Design the hub that joins a rubber tyre to a gear motor's shaft on a children's robot. Distances run outward from the gearbox face.

- Shaft: 5.4 mm with flats 3.7 mm apart, 9 mm long. Children fit the hub by hand; an end screw can pull it the last few millimetres.
- A chassis wall covers 0 to 3 mm, with an 11.5 mm hole round the shaft. Screw heads near it reach 5.4 mm, deck edges 6 mm.
- Tyre: 32.5 mm wide, from 13.5 to 46 mm, bore 62.8 mm unstretched, to be stretched about 2%; 67 mm across between its lugs.
- Metal bush for the screw: 9 mm across, from 9 to 34 mm, with two 0.5 mm grooves. The hub must hold it fast.

Nothing may pass 60 mm. Loads: 45 N radially at the tyre's middle, 70 N outward, 0.08 N m. Tooling without slides. 2,000 a year.

At 2,000 a year a simple mould pays, so the hub is polypropylene, moulded over the bush in a two-plate tool. All faces but the short socket's are drafted along the axle, and no slide is needed.

The socket fills 8.5 mm of the shaft. Its mouth is 0.1 mm loose, for fitting by hand; the last 3 mm are 0.05 mm tight, so the wheel does not rattle. A 10 mm neck carries the socket through the wall and stops 0.5 mm short of the gearbox.

The tyre's seat tapers from 64.4 mm at the outer end to 63.7 mm, which stretches the rubber by 2.5 to 1.5%. A 67.4 mm flange stops it at the outer edge.

A 2 mm web joins the seat to a 13 mm boss. Eight ribs, 1.4 mm at the root, brace it on both sides. On the inner side they run about 11 mm deep along the boss, where the outward load bends the web most. The radial load acts in the web's own plane and bends the boss instead.

The model, in build123d:

```python
"""Wheel hub. z = 0 is the tyre's inner edge, the flange is outermost."""

import math
from build123d import *

SHAFT_D, SHAFT_FLATS, SHAFT_OUT = 5.4, 3.7, 9
WHEEL_OUT = 13.5  # from the gearbox to the tyre's inner edge
TYRE_W = 32.5
DRUM_D, DRUM_WALL, DRUM_DRAFT = 64.4, 2.2, 0.6
FLANGE_D, FLANGE_T = 67.4, 2
HUB_W = TYRE_W + FLANGE_T
WEB_Z, WEB_T = 14.5, 2
BOSS_D, BOSS_TOP = 13, 20.5
RIBS, RIB_ROOT, RIB_TIP, RIB_LOW, RIB_HIGH = 8, 1.4, 1.1, 18, 30
HUB_BLEND = 0.5  # at the roots of ribs and flange
GUSSET_R, GUSSET_H = 20, 11  # ribs on the inner side
DRAFT = 1
LEAD_IN = 0.5
NECK_D, NECK_L, NECK_CONE, NECK_GAP = 10, 4, 2.5, 0.5  # reaches through the wall to the gearbox
NECK_Z, SHAFT_END_Z = NECK_GAP - WHEEL_OUT, SHAFT_OUT - WHEEL_OUT
SOCKET_D, SOCKET_FLATS = SHAFT_D - 0.05, SHAFT_FLATS - 0.05  # tight on the end of the BO motor's double-D shaft
SOCKET_GRIP, SOCKET_PLAY = 3, 0.1  # the wheel slides on by hand as far as this grip, and its screw draws it home
BUSH_D = 9
BUSH_L = BOSS_TOP - SHAFT_END_Z
BUSH_GROOVES, GROOVE_W, GROOVE_D = (5, 17), 2, 8  # key it in the hub
UP = (Align.CENTER, Align.CENTER, Align.MIN)


def rise(length, draft=DRAFT):
    """How far a drafted face leans over that length."""
    return length * math.tan(math.radians(draft))


def double_d(d, flats):
    with BuildSketch() as section:
        Circle(d / 2)
        Rectangle(flats, d, mode=Mode.INTERSECT)
    return section.sketch


def bush_outside():
    """The bush before it is drilled; z = 0 lies on the shaft's end."""
    with BuildPart() as blank:
        Cylinder(BUSH_D / 2, BUSH_L, align=UP)
        for z in BUSH_GROOVES:
            with BuildSketch(Plane.XY.offset(z)):
                Circle(BUSH_D / 2)
                Circle(GROOVE_D / 2, mode=Mode.SUBTRACT)
            extrude(amount=GROOVE_W, mode=Mode.SUBTRACT)
    return blank.part


drum, dish, boss, neck = DRUM_D / 2, DRUM_D / 2 - DRUM_WALL, BOSS_D / 2, NECK_D / 2
web_top, boss_foot, rim = WEB_Z + WEB_T, NECK_Z + NECK_L + NECK_CONE, drum - rise(TYRE_W, DRUM_DRAFT)
socket, bush = double_d(SOCKET_D, SOCKET_FLATS), bush_outside()
guide, grip_z = double_d(SHAFT_D + SOCKET_PLAY, SHAFT_FLATS + SOCKET_PLAY), SHAFT_END_Z - SOCKET_GRIP
with BuildPart() as rib:
    with BuildSketch(Plane.XZ):
        Polygon((boss - 1, WEB_Z - GUSSET_H - 1), (GUSSET_R, WEB_Z), (dish + 1, WEB_Z), (dish + 1, RIB_HIGH), (boss - 1, RIB_LOW), align=None)
    extrude(amount=RIB_ROOT, both=True)
    with BuildSketch(Plane.YZ):  # drafted both ways from the web
        half = [(RIB_TIP / 2, WEB_Z - GUSSET_H - 1), (RIB_ROOT / 2, WEB_Z + WEB_T / 2), (RIB_TIP / 2, RIB_HIGH)]
        Polygon(*half, *[(-y, z) for y, z in half[::-1]], align=None)
    extrude(amount=drum, mode=Mode.INTERSECT)
with BuildPart() as hub:
    with BuildSketch(Plane.XZ):
        Polygon((0, NECK_Z), (neck - LEAD_IN, NECK_Z), (neck - rise(NECK_L), NECK_Z + LEAD_IN), (neck, NECK_Z + NECK_L), (boss - rise(WEB_Z - boss_foot), boss_foot),
                (boss, WEB_Z), (dish, WEB_Z), (dish + rise(WEB_Z, DRUM_DRAFT), 0), (rim - LEAD_IN, 0), (rim, LEAD_IN),
                (drum, TYRE_W), (FLANGE_D / 2, TYRE_W), (FLANGE_D / 2 - rise(FLANGE_T), HUB_W),
                (dish, HUB_W), (dish - rise(HUB_W - web_top), web_top), (boss, web_top), (boss - rise(BOSS_TOP - web_top), BOSS_TOP),
                (0, BOSS_TOP), align=None)
    revolve(axis=Axis.Z)
    fillet(hub.edges().filter_by(GeomType.CIRCLE).filter_by_position(Axis.Z, WEB_Z - 0.01, web_top + 0.01), WEB_T / 2)
    fillet(hub.edges().filter_by(GeomType.CIRCLE).group_by(Axis.Z)[-1], LEAD_IN)
    fillet(hub.edges().filter_by(GeomType.CIRCLE).filter_by_position(Axis.Z, TYRE_W - 0.01, TYRE_W + 0.01).sort_by(SortBy.RADIUS)[0], HUB_BLEND)
    with PolarLocations(0, RIBS):
        add(rib.part)
    flanks = hub.faces().filter_by(GeomType.PLANE).filter_by(lambda f: abs(f.normal_at().Z) < 0.1)
    fillet([edge for flank in flanks for edge in flank.edges() if edge.is_interior], HUB_BLEND)
    with Locations((0, 0, SHAFT_END_Z)):
        add(bush, mode=Mode.SUBTRACT)
    extrude(Plane.XY.offset(NECK_Z) * guide, amount=grip_z - LEAD_IN - NECK_Z, mode=Mode.SUBTRACT)
    loft([Plane.XY.offset(grip_z - LEAD_IN) * guide, Plane.XY.offset(grip_z) * socket], ruled=True, mode=Mode.SUBTRACT)
    extrude(Plane.XY.offset(grip_z) * socket, amount=SOCKET_GRIP, mode=Mode.SUBTRACT)
    chamfer(hub.faces().sort_by(Axis.Z)[0].inner_wires()[0].edges(), LEAD_IN)

result = hub.part
```
